Behind a robot's elbow is a wiring room that a fitter opens with a hexagon key. Please design its cover.

All positions are seen from behind, from the centre of the forearm's axis, x right and y up. The housing's rear face spans x = -70 to 80 and y = -60 to 57, with 14 mm corners. Above y = 40 a round crown of radius 72 mm, on the datum, rises over it. The lower right corner is cut off from (80, -18) to (62, -60).

The opening spans x = -56 to 66 and y = -35 to 50. M4 threads are at (73, 40), (73, -6), (-63, 40), (-63, -26), (0, 65) and (0, -46). A rubber gasket, 1.5 mm thick, must be squeezed to about 1.2 mm all round, for IP54.

The room holds 400 V terminals, and the housing is earthed. No wiring or equipment hangs on the cover. It may not overhang the housing. Yearly need: 300.

The gasket decides the thickness. Neighbouring screws stand up to 83 mm apart, and between them only the cover's stiffness presses the rubber. Stiffness grows with the cube of thickness, so 4 mm sheet is eight times as stiff as 2 mm. I take 4 mm of mild steel S235. The extra weight is small on a piece of about 150 x 132 mm. Whether the squeeze is even enough for IP54 has to be tested with water.

The outline follows the housing's rear face, with its crown and its cut-off corner, so nothing overhangs to catch a sleeve or cable. Six holes of 4.5 mm clear the M4 screws.

It stays a flat sheet. With nothing mounted on it, it needs no bends, threads or bosses, and the fitter can lay it aside. A laser cuts this outline without tooling, where a press tool for 300 a year would not pay. The cover is tumbled to dull its edges and painted.

One screw earths the cover. Without that, paint and rubber would part it from the housing, and a loose 400 V lead could make it live. Before the cover is painted, a circle of 10 mm round the hole at (73, 40) is masked on the outside. A toothed washer of 8 mm goes there under the screw's head, and the fitter puts it back each time. This screw goes in without thread locker, which could insulate it, and into a thread free of paint. A smear of grease keeps rust off the bare ring. The path from cover to housing must be measured.

The part in CadQuery (millimetres):

```python
"""Elbow cover."""

import math
import cadquery as cq

ELBOW_OFFSET = 135  # from the elbow's axis up to the forearm's
CLEARANCE = {3: 3.4, 4: 4.5, 5: 5.5, 6: 6.6, 8: 9, 10: 11, 12: 13.5, 16: 18}

HOUSING_X = (-80, 70)
HOUSING_Z = (75, 192)
CROWN_D = 144
REAR_CORNER = (18, 42, 80)  # facet on the lower rear corner: across, up and forward
REAR_SCREWS = ((73, 40), (73, -6), (-63, 40), (-63, -26), (0, 65), (0, -46))  # the first earths the cover: a circle of 10 round it stays bare outside
REAR_SHEET = 4


def housing_section(height):
    """The housing from behind, about the forearm's axis, x right and y up: a box under a round crown.
    HOUSING_X runs the other way, to the left, and HOUSING_Z runs up from the elbow's axis."""
    box = (
        cq.Workplane("XY")
        .center(-sum(HOUSING_X) / 2, sum(HOUSING_Z) / 2 - ELBOW_OFFSET)
        .rect(HOUSING_X[1] - HOUSING_X[0], HOUSING_Z[1] - HOUSING_Z[0])
        .extrude(height)
        .edges("|Z")
        .fillet(14)
    )
    half_chord = math.sqrt((CROWN_D / 2) ** 2 - 40**2)
    crown = (
        cq.Workplane("XY")
        .moveTo(half_chord, 40)
        .threePointArc((0, CROWN_D / 2), (-half_chord, 40))
        .close()
        .extrude(height)
    )
    return box.union(crown)


def rear_corner(height):
    """What the facet takes off the housing's section."""
    x, y = -HOUSING_X[0], HOUSING_Z[0] - ELBOW_OFFSET
    across, up = REAR_CORNER[:2]
    return (
        cq.Workplane("XY")
        .polyline([(x + across, y + 2 * up), (x - 2 * across, y - up), (x + across, y - up)])
        .close()
        .extrude(height)
    )


cover = (
    housing_section(REAR_SHEET)
    .cut(rear_corner(REAR_SHEET))
    .copyWorkplane(cq.Workplane("XY", origin=(0, 0, REAR_SHEET)))
    .pushPoints(REAR_SCREWS)
    .hole(CLEARANCE[4])
)

result = cover
```
